Chips must not fall into the middle of a three-jaw gripper, where a wedge rises to 1 mm below the housing's flat top. The cover lies on that top, held by three M5 countersunk screws 38 mm from the axis, midway between the jaws. With the jaws closed their raised finger blocks, 33.9 mm wide, come to 55 mm from the axis in three directions 120° apart; 30.5 mm bores centred 76.5 mm out, in line with the screws, must stay open, and fingers may reach across 4.6 mm above the housing's top. It carries no load beyond stray knocks, and 150 are needed a year.

A flat plate does the job, so it is laser cut from DC01 sheet, countersunk in a jig, tumbled and blackened against rust. Cutting from sheet needs no tool of its own, which suits 150 a year.

The thickness is 3 mm. The countersinks for the M5 heads are 2.85 mm deep, so they just fit and the heads lie flush, and the top stays 1.6 mm below any finger that reaches across. The disc is 113 mm across, which keeps its edge 4.75 mm from the open bores. Three flats, 54 mm from the axis, leave 1 mm to the closed finger blocks. The 5.5 mm holes clear the M5 threads.

CAD program (OpenSCAD, mm):

```openscad
// Cover.

$fn = 192;

FLANK_ANGLES = [60, 180, 300];
COVER_D = 113;
COVER_T = 3;
COVER_FLAT_U = 54;
COVER_SCREW_M = 5;
COVER_SCREW_U = 38;
CLEAR = 5.5;  // clearance hole for COVER_SCREW_M
SINK = 2.24;  // ISO 10642 head, in thread diameters
eps = 0.01;

// A place on a face that looks up.
module above(angle, u, v, z) {
    rotate([0, 0, angle]) translate([u, v, z]) children();
}

// A through hole with a 90 degree countersink, down from z = 0.
module countersunk_hole(d, head_d, depth) {
    sink = (head_d - d) / 2;
    translate([0, 0, -depth - eps])
        cylinder(d = d, h = depth + 2 * eps);
    translate([0, 0, -sink])
        cylinder(r1 = d / 2, r2 = head_d / 2 + eps, h = sink + eps);
}

module cover() {
    difference() {
        linear_extrude(COVER_T)
            difference() {
                circle(d = COVER_D);
                for (a = [0, 120, 240])
                    rotate(a)
                        translate([COVER_FLAT_U, -COVER_D / 2])
                            square(COVER_D);
            }
        for (a = FLANK_ANGLES)
            above(a, COVER_SCREW_U, 0, COVER_T)
                countersunk_hole(CLEAR, SINK * COVER_SCREW_M, COVER_T);
    }
}

cover();
```
